Two heavy floor cables plug into a robot's base here: the part closes a box whose rim measures 217 × 137 mm outside and carries both sockets, which screw in with M32 × 1.5 threads and have 46 mm collars. Measured from the mouth's centre, the sockets sit at 27 to each side, and four M6 screws at 194 × 114 press the part on a 1 mm rubber gasket. It gets kicked and splashed; 400 are needed a year.

A flat sheet does this job, so I cut it by laser from 5 mm aluminium 5052 and paint it. The outline is 218 × 138 with 14 mm corners, which covers the box's rim and the whole gasket.

Thickness is set by the sockets. Their thread has a pitch of 1.5, so 5 mm gives 3.3 turns, and the collar rests on the face round it. With centres 54 apart the two collars leave 8 mm between them. But with the four corner screws alone, the sheet is too limber to press the gasket over the 194 between them. To squeeze the rubber by 0.15 mm takes at least 0.5 N/mm², or 2.5 N per mm of the 5 mm wide strip that bears on the rim, and under that load each long half of the sheet bows by 0.9 mm, so splashes get in at the long sides. So the part has two more screw holes, at the middle of the long sides and 114 apart, and the bow along those sides falls to about 0.02 mm. I ask the gasket's designer for two eyes to match, and the box's designer for two bosses 22 mm across inside the long walls, tapped M6 and 14 deep, as the rim there is only 5 mm wide and lies outside the screws. All six screw holes are 6.6, plain clearance for M6. The laser cuts the outline and holes, and only the two socket threads need a second operation.

The part in OpenSCAD (millimetres):

```openscad
// Connector plate.

$fn = 96;
eps = 0.01;

function corners(x, y) = [[x, y], [-x, y], [-x, -y], [x, -y]];

harness_bores = [[-27, 0], [27, 0]];
box_size = [220, 140, 100];
lid_thick = 5;
lid_taps = concat(corners(97, 57), [[0, 57], [0, -57]]);  // the middle two keep the long sides pressed on the gasket
socket_d = 32;


module bore(d, start, end, spots = [[0, 0]]) {
    for (p = spots)
        translate([p.x, p.y, start - eps])
            cylinder(d = d, h = end - start + 2 * eps);
}


module rectangle_rounded(x, y, r) {
    offset(r = r)
        square([x - 2 * r, y - 2 * r], center = true);
}


module box_lid() {
    difference() {
        linear_extrude(lid_thick)
            rectangle_rounded(box_size.x - 2, box_size.y - 2, 14);
        bore(6.6, 0, lid_thick, lid_taps);
    }
}


difference() {
    box_lid();
    bore(socket_d, 0, lid_thick, harness_bores);
}
```
